A micro servo is stuck upright to each side of a card robot's body with 1.5 mm foam tape, which creeps. Design the piece that holds it in place for good. One design should serve both sides.

Datum: body side x = 0, back of the servo z = 0, middle of the servo's long side y = 0. The case is 11.8 (x) by 22.2 (y), its corners rounded to 0.6, and starts at x = 1.5. Its flanges, 32 over all in y, begin at z = 15.9. A three-wire lead, 3.2 wide, leaves one narrow end at x = 7.4, z = 4 and is already in place. The body's side, 1.5 thick, has two slots, 6.7 by 1.7, at z = 8.25 and y = ±12.15. A dial bracket, which hooks into the body's front, will be glued to the outer face at x = 15.1.

The servo weighs 9 g and twists with 0.15 N m about z if its pointer is held. Dry rooms. 40,000 a year.

Tape that creeps needs something stiff to take the standing weight. A channel of 1.5 mm E-flute board, cut on a steel-rule die and folded twice, wraps the servo with 0.3 mm of room, and 0.05 at its rounded corners. Two plain tabs, 6.5 wide and 6 long, carry the weight into the body's slots. Glue bonds the channel to the case. The plain tabs can slide out again, so against the twist the sleeve only presses on the body's side with one end wall. The pull, about 12 N at 12.15 mm from that wall, falls to the tape and to the bracket's hook, which is level with the upper end wall and hardly helps when that one presses. As the tape creeps, the servo isn't yet held for good. Each tab must also get a dab of glue inside the body, where it leaves its slot; the tab far from the pressing wall then takes the pull, about 6 N at 24.3 mm.

The channel is 15.7 deep and stops 0.2 short of the flanges. Only the outer wall runs on, to 22, because it can pass beside them and gives the bracket more surface for glue.

The lead is in place first, so its notch, 9.7 by 5, is open toward the body and the sleeve slides on past the wires. Both end walls have the notch, so the same piece turned round fits the other side. The tabs start just beyond it. The outer wall's two free ends are wave cut.

The part in build123d (millimetres):

```python
"""Servo sleeve. A channel about the servo, with x from the body's side and z from the servo's back."""

from build123d import *

T = 1.5  # E flute; its flutes and liners are drawn as one solid card
FOLD_R = T  # inside a fold; a crease is a little tighter
FOLD = FOLD_R + T  # outside a fold
PLAY = 0.1  # between two layers, and to each side of a tab
WAVE_PITCH, WAVE_R, WAVE_DEPTH = 1.8, 0.8, 0.3  # the wave rule that keeps edges from cutting fingers
SHOULDER, TAB_HEAD, TAB_LAND, TAB_TIP = 2.5, 6, 1.5, 1  # of a locking tab
PAD_T = 1.5
LEAD_WIRE = 1
SERVO_L = 22.2
SERVO_W = 11.8
FLANGE_Z = 15.9
SERVO_LEAD_Z = 4
SLEEVE_GAP, SLEEVE_TONGUE, SLEEVE_TIP_R = 0.3, 22, 1
SLEEVE_W, SLEEVE_H = PAD_T + SERVO_W + SLEEVE_GAP + T, SERVO_L + 2 * (SLEEVE_GAP + T)
SLEEVE_NOTCH = (9.7, SERVO_LEAD_Z + LEAD_WIRE)  # open toward the body, so that the sleeve slides on past the lead
SLEEVE_TAB_W, SLEEVE_TAB_L = 6.5, 6
SLEEVE_TAB_Z = SLEEVE_NOTCH[1] + SLEEVE_TAB_W / 2
SIDES = (-1, 1)
UP = (Align.CENTER, Align.MIN)


def folded(plane, *corners):
    """The section of a folded strip; its outer face runs anticlockwise through the corners."""
    corners = [Vector(corner) for corner in corners]
    left = [(b - a).normalized().rotate(Axis.Z, 90) for a, b in zip(corners, corners[1:])]
    centres = [p + (m + n) * FOLD / (1 + m.dot(n)) for p, m, n in zip(corners[1:], left, left[1:])]
    with BuildSketch(plane) as section:
        with BuildLine():
            for radius in (FOLD, FOLD_R):
                start = corners[0] + left[0] * (FOLD - radius)
                for centre, m, n in zip(centres, left, left[1:]):
                    Line(start, centre - m * radius)
                    start = centre - n * radius
                    ThreePointArc(centre - m * radius, centre - (m + n).normalized() * radius, start)
                Line(start, corners[-1] + left[-1] * (FOLD - radius))
            for k in (0, -1):
                Line(corners[k], corners[k] + left[k] * T)
        make_face()
    return section.sketch


def tab(plane, width, sides=(), shoulder=SHOULDER, neck=T + PLAY, head=TAB_HEAD):
    """A tab from y = 0: a neck that lies in a slot, and a head with a square shoulder on each of the given sides."""
    x, tip = width / 2, neck + head
    locking = [(x, 0), (x, neck), (x + shoulder, neck), (x + shoulder, neck + TAB_LAND), (x - TAB_TIP, tip)]
    plain = [(x, 0), (x, tip - TAB_TIP), (x - TAB_TIP, tip)]
    left, right = ([(s * u, v) for u, v in (locking if s in sides else plain)] for s in SIDES)
    with BuildSketch(plane) as outline:
        Polygon(*right, *reversed(left), align=None)
    return outline.sketch


def wave(plane, start, end):
    """The bites of the wave rule along a straight edge; the board lies to the left of it."""
    run = Vector(end) - Vector(start)
    way, count = run.normalized(), int(run.length / WAVE_PITCH)
    middle = Vector(start) + run / 2 + way.rotate(Axis.Z, -90) * (WAVE_R - WAVE_DEPTH)
    with BuildSketch(plane) as bites:
        with Locations(*(middle + way * WAVE_PITCH * (k - (count - 1) / 2) for k in range(count))):
            Circle(WAVE_R)
    return bites.sketch


x, y = SLEEVE_W, SLEEVE_H / 2
with BuildPart() as sleeve:
    extrude(folded(Plane.XY, (0, -y), (x, -y), (x, y), (0, y)), amount=FLANGE_Z - 2 * PLAY, dir=(0, 0, 1))
    # The outer wall runs on past the servo's flanges.
    with BuildSketch(Plane.YZ.offset(x - T)) as tongue:
        Rectangle(SLEEVE_H - 2 * FOLD, SLEEVE_TONGUE, align=UP)
        fillet(tongue.vertices().group_by(Axis.Y)[-1], SLEEVE_TIP_R)
    extrude(amount=T)
    extrude(wave(Plane.YZ.offset(x - T), (y - FOLD - SLEEVE_TIP_R, SLEEVE_TONGUE), (FOLD + SLEEVE_TIP_R - y, SLEEVE_TONGUE)), amount=T, mode=Mode.SUBTRACT)
    extrude(wave(Plane.YZ.offset(x - T), (FOLD - y, 0), (y - FOLD, 0)), amount=T, mode=Mode.SUBTRACT)
    # The lead's notch, and the tabs that carry the servo's weight into the body's side
    Box(SLEEVE_NOTCH[0], SLEEVE_H, SLEEVE_NOTCH[1], align=(Align.MIN, Align.CENTER, Align.MIN), mode=Mode.SUBTRACT)
    for face_y in (y - T, -y):
        extrude(tab(Plane((0, face_y, SLEEVE_TAB_Z), (0, 0, -1), (0, 1, 0)), SLEEVE_TAB_W, neck=0, head=SLEEVE_TAB_L), amount=T)

result = sleeve.part
```
